Under the top beam of a forklift's mast hang two chain pulleys, each on a 25 mm pin held by a pair of these pieces, 28 mm apart inside. The pin's axis is 58 mm below the beam; a chain passes over the pulley and pulls down on both sides with 7.6 kN each, so every piece carries 7.6 kN. The pin must not turn: an M4 screw through its head enters the piece 17.5 mm above the axis. A mast rail's back face stands 23.5 mm ahead of the pin's axis, and 800 pieces are made a year.

Each piece is a strap in tension, so a flat plate with a round end is right. I take 10 mm S355, laser-cut and welded to the beam. The width is 40 mm, which keeps 3.5 mm to the rail. Beside the pin (40 − 25) × 10 = 150 mm² remains, and 7,600 / 150 = 51 MPa. The rounded end reaches 28 mm below the axis, leaving 15.5 mm of metal under the pin.

The pin's bore must line up across the pair or the pulley runs askew and wears the chain. So the bores are reamed together after welding, when the heat has done its pulling. The M4 thread for the lock screw is cut in the same operation. The plate is symmetrical, and one shape serves every place.

The part in build123d (millimetres):

```python
"""Pulley hanger."""

from build123d import *

PULLEY_DROP = 58
HANGER_T = 10
HANGER_W = 40
PULLEY_PIN = 25
PULLEY_LOCK = 17.5


def holes(places, d):
    """Takes round holes out of the open sketch."""
    with Locations(*places):
        Circle(d / 2, mode=Mode.SUBTRACT)


def panel(xs, ys, r=0, mode=Mode.ADD):
    """Adds a rectangle between two x and two y to the open sketch."""
    with Locations((sum(xs) / 2, sum(ys) / 2)):
        w, h = abs(xs[1] - xs[0]), abs(ys[1] - ys[0])
        RectangleRounded(w, h, r, mode=mode) if r else Rectangle(w, h, mode=mode)


with BuildPart() as hanger:
    with BuildSketch(Plane.XZ):
        panel((-HANGER_W / 2, HANGER_W / 2), (0, PULLEY_DROP))
        with Locations((0, -4)):
            SlotOverall(HANGER_W + 8, HANGER_W, rotation=90)
        holes([(0, 0)], PULLEY_PIN)
        holes([(0, PULLEY_LOCK)], 4)
    extrude(amount=HANGER_T / 2, both=True)

result = hanger.part
```
